Inside a vortex flow meter, an upright bar across the pipe sheds the vortices that are counted. Please design it.

The tube has a 50 mm bore and a 60.3 mm outside. Its wall may be cut through to hold the bar, but at least 3 mm of wall must be left to close over each end. With x = 0 at the centre of the sensing tab and flow toward +x, the tab's leading edge is at x = -4.5. The bar must end 1 to 5 mm before it and start no further upstream than x = -32.

We want 8 to 10 pulses a litre; take a Strouhal number of 0.25. The calibration must not drift, so the bar may never shift or turn. Drag reaches about 25 N. The fluid is water, air or steam up to 180 °C. Quantity: 3,000 a year.

Pulses a litre follow from bore and width. At 1 m/s a bar 14 wide sheds 0.25/0.014 = 17.9 Hz while 1.96 litres a second pass: 9.1 a litre.

The section is a trapezium with its broad face upstream. Behind a 2 mm land the flanks close at 14° to a 6.0 mm tail, so the flow leaves at the two front edges, which stay sharp. The bar is 18 long, from x = -27 to -9, which puts the tail 4.5 before the tab.

It is milled from 304 flat bar, the flanks with an angled cutter, and welded into slots of its own shape. They hold it square and admit it only one way round.

The ends are curved to a 26.5 mm radius. The bar thus enters each wall by 1.5 mm and leaves 3.65 mm above it for the closing weld.

CAD program (CadQuery, mm):

```python
"""Bluff bar. Its slots keep it square to the flow."""

from math import radians, tan
import cadquery as cq

LENGTH = 200
BAR_W, BAR_L, BAR_LAND, BAR_TAPER, BAR_X = 14, 18, 2, 14, -27
BAR_H = 53


def slope(angle):
    return tan(radians(angle))


def bar_section():
    """The bluff bar's trapezium, broad face upstream."""
    tail = BAR_W / 2 - (BAR_L - BAR_LAND) * slope(BAR_TAPER)
    return [
        (BAR_X, -BAR_W / 2),
        (BAR_X + BAR_LAND, -BAR_W / 2),
        (BAR_X + BAR_L, -tail),
        (BAR_X + BAR_L, tail),
        (BAR_X + BAR_LAND, BAR_W / 2),
        (BAR_X, BAR_W / 2),
    ]


def along_pipe(d):
    return cq.Workplane("YZ").workplane(offset=-LENGTH / 2).circle(d / 2).extrude(LENGTH)


outline = bar_section()
# drawn overlong: a cylinder on the pipe's axis, BAR_H in diameter, rounds the ends
bar = (
    cq.Workplane("XY")
    .workplane(offset=-BAR_H)
    .polyline(outline)
    .close()
    .extrude(2 * BAR_H)
    .intersect(along_pipe(BAR_H))
)

result = bar
```
